This housing passes a rodless cylinder's thrust to the slide. Datum: bore axis, mid-length; y back, z up; "out" runs forward, 30° above horizontal; mm.
- The piston's lug, 78 long, stands 13 to 23 above the slot's centre plane, up to 75 out. A block 14 long, 12 wide and 20 high at each end, screwed M4, takes 2,494 N. Total play 0.2; lug free sideways.
- A cover strip 21 wide bulges to 64.7 out; two M4 shoes at x = ±94 press it down.
- Slide face: y = −40.5. At z = 90, M6 at x = ±15, ±74 and 8 mm dowels at ±35.
- End plates 6.35 thick, 230 over both, M4 at (−48, 91), (−72, 53.5); stops push 4.5 kN at (−57, 75.5).
- Cover's inside faces: y = −77.5, z = 18.5 and 97.5; M4 below at y = −68.5: x = ±90 for the cover, −4 and 6 for a magnet holder.
- 400 a year.

The strip's channel runs the full length, so an extrusion in 6061-T6 gives it at no milling cost. I saw the bar and mill its ends to 217.3 mm, which makes 230 mm with both end plates.

The channel is 23 mm wide and reaches 66 mm out, 1.3 mm above the strip's bulge. From it I mill a pocket 106.2 mm long: lug, two blocks and 0.2 mm of play. It is 13.5 mm wide, so the 10 mm lug floats sideways. The corner reliefs lie in the long sides, which leaves the end faces whole behind the blocks.

Two dowels carry the stopping force into the slide. The 14.5 mm height offset adds 0.9 kN to each one's 2.25 kN share: 2.4 kN over 50 mm², or 48 MPa. Four M6 screws, with heads sunk 11 mm, clamp the joint. The shoes, blocks, end plates, cover and magnet holder all use M4 threads.

CAD program (FreeCAD, mm):

```python
"""Driver. z = 0 lies 56 below the bore's axis, so heights here are the brief's plus 56."""

import math
import FreeCAD as App
import Part
from FreeCAD import Vector

BORE_Z = 56
SLOT_ANGLE = 30  # above the horizontal
PITCH = {2: 0.4, 3: 0.5, 4: 0.7, 5: 0.8, 6: 1, 8: 1.25, 10: 1.5}  # ISO 261 coarse
CLEAR = {2: 2.4, 3: 3.4, 4: 4.5, 6: 6.6, 8: 9}  # ISO 273 medium
SINK = {2: 4.2, 4: 8, 6: 11, 8: 15}  # counterbores for ISO 4762 heads
LEAD_IN = 0.5
GUIDE_Y = 12.5
SLIDE_W = 106
SLIDE_FRONT = GUIDE_Y - SLIDE_W / 2
DRIVER_L, DRIVER_FRONT, DRIVER_BOTTOM, DRIVER_TOP, DRIVER_R = 230, -80, 72, 156, 4
STOP_T = 6.35
COVER_T = 2.5
CORE_L = DRIVER_L - 2 * STOP_T
CORE_FRONT, CORE_BOTTOM, CORE_TOP = DRIVER_FRONT + COVER_T + 0.2, DRIVER_BOTTOM + COVER_T, DRIVER_TOP - COVER_T - 0.2
CORE_HOLLOW = (-71, -47, 124, 138)
CHANNEL_W, CHANNEL_R = 23, 66  # way of the cover strip
JOIN_Z, JOIN_SCREWS, JOIN_DOWELS = 146, (-74, -15, 15, 74), (-35, 35)  # driver to slide
JOIN_SINK = 11
DOWEL_D = 8
DOWEL_SLIP = 8.02
STOP_SCREWS = [(-48, 147), (-72, 109.5)]
STOP_THREAD = 11
UNDER_Y, COVER_SCREWS, HOLDER_SCREWS, UNDER_THREAD = -68.5, (-90, 90), (-4, 6), 9  # from below, for the cover and the magnet holder
LUG_Y = (13, 23)
LUG_L = 78
COUPLER_L, COUPLER_W, COUPLER_R, COUPLER_FLOAT = 14, 12, (61, 81), 0.5  # one block at each end of the lug; too long to go into the pocket crosswise
COUPLER_PLAY = 0.2  # along the stroke, on the lug; brass grows with heat nearly as aluminium does
POCKET_L = LUG_L + COUPLER_PLAY + 2 * COUPLER_L
POCKET_R = 3.3
COUPLER_Y, COUPLER_SCREW_X, COUPLER_THREAD = sum(LUG_Y) / 2, (POCKET_L - COUPLER_L) / 2, 11.2
SHOE_SCREW_X = 94
SHOE_THREAD = 8.5
SLOT = App.Placement(Vector(0, 0, BORE_Z), App.Rotation(Vector(1, 0, 0), 90 - SLOT_ANGLE))
OUT = SLOT.Rotation.multVec(Vector(0, 0, 1))
BACK = Vector(0, 1, 0)
UP = Vector(0, 0, 1)


def bar(length, y0, y1, z0, z1):
    """A box along x, centred on x = 0."""
    return Part.makeBox(length, y1 - y0, z1 - z0, Vector(-length / 2, y0, z0))


def long_edges(shape, length):
    return [e for e in shape.Edges if abs(e.BoundBox.XLength - length) < 0.01 and abs(e.Length - length) < 0.01]


def tap_drill(d):
    return math.ceil(round((d - PITCH[d]) * 10, 3)) / 10


def drill_depth(depth, pitch):
    return depth + 1.6 * pitch


def tapped(d, depth, at, way):
    """A blind thread from a point along a direction, with its tapping hole."""
    core = tap_drill(d)
    floor = drill_depth(depth, PITCH[d])
    thread = Part.makeCylinder(d / 2, depth, at, way)
    drill = Part.makeCylinder(core / 2, floor - depth, at + way * depth, way)
    tip = Part.makeCone(core / 2, 0, core / 2 / math.tan(math.radians(59)), at + way * floor, way)
    return thread.multiFuse([drill, tip])


def driver_core():
    core = bar(CORE_L, CORE_FRONT, SLIDE_FRONT, CORE_BOTTOM, CORE_TOP)
    front = [e for e in long_edges(core, CORE_L) if abs(e.CenterOfMass.y - CORE_FRONT) < 0.01]
    core = core.makeFillet(DRIVER_R - COVER_T + 0.5, front)
    channel = Part.makeBox(DRIVER_L, CHANNEL_W, CHANNEL_R, Vector(-DRIVER_L / 2, -CHANNEL_W / 2, 0))
    hollow = bar(DRIVER_L, *CORE_HOLLOW)
    hollow = hollow.makeFillet(3, long_edges(hollow, DRIVER_L))
    return core.cut(channel.transformed(SLOT.toMatrix())).cut(hollow)


def coupler_pocket():
    """Seen along the slot's direction; open to the strip's channel. Its reliefs lie in the long sides, so that the thrust faces back the coupler's whole width."""
    x, y1 = POCKET_L / 2, COUPLER_Y + COUPLER_W / 2 + COUPLER_FLOAT
    y0 = y1 - COUPLER_W - 2 * COUPLER_FLOAT - 0.5
    r = POCKET_R

    def line(xa, ya, xb, yb):
        return Part.LineSegment(Vector(xa, ya, 0), Vector(xb, yb, 0)).toShape()

    def relief(xa, xb, y, bulge):
        return Part.Arc(Vector(xa, y, 0), Vector((xa + xb) / 2, y + bulge, 0), Vector(xb, y, 0)).toShape()

    wire = Part.Wire([
        relief(-x, -x + 2 * r, y0, -r),
        line(-x + 2 * r, y0, x - 2 * r, y0),
        relief(x - 2 * r, x, y0, -r),
        line(x, y0, x, y1),
        relief(x, x - 2 * r, y1, r),
        line(x - 2 * r, y1, -x + 2 * r, y1),
        relief(-x + 2 * r, -x, y1, r),
        line(-x, y1, -x, y0),
    ])
    pocket = Part.Face(wire).extrude(Vector(0, 0, COUPLER_R[1]))
    return pocket.transformed(SLOT.toMatrix())


driver = driver_core().cut(coupler_pocket())

through = SLIDE_FRONT - CORE_FRONT + 1
holes = []
for x in JOIN_SCREWS:
    at = Vector(x, CORE_FRONT, JOIN_Z)
    holes.append(Part.makeCylinder(CLEAR[6] / 2, through, at, BACK).fuse(Part.makeCylinder(SINK[6] / 2, JOIN_SINK, at, BACK)))
for x in JOIN_DOWELS:
    at = Vector(x, CORE_FRONT, JOIN_Z)
    sink_r = DOWEL_D / 2 + LEAD_IN
    sink = Part.makeCone(sink_r, DOWEL_SLIP / 2, sink_r - DOWEL_SLIP / 2, at, BACK)
    holes.append(Part.makeCylinder(DOWEL_SLIP / 2, through, at, BACK).fuse(sink))
for s in (-1, 1):
    for y, z in STOP_SCREWS:
        holes.append(tapped(4, STOP_THREAD, Vector(s * CORE_L / 2, y, z), Vector(-s, 0, 0)))
for x in COVER_SCREWS + HOLDER_SCREWS:
    holes.append(tapped(4, UNDER_THREAD, Vector(x, UNDER_Y, CORE_BOTTOM), UP))
for s in (-1, 1):
    holes.append(tapped(4, SHOE_THREAD, SLOT.multVec(Vector(s * SHOE_SCREW_X, 0, CHANNEL_R)), OUT))
for s in (-1, 1):
    holes.append(tapped(4, COUPLER_THREAD, SLOT.multVec(Vector(s * COUPLER_SCREW_X, COUPLER_Y, COUPLER_R[1])), OUT))
for hole in holes:
    driver = driver.cut(hole)

result = driver.removeSplitter()
Part.show(result)
```
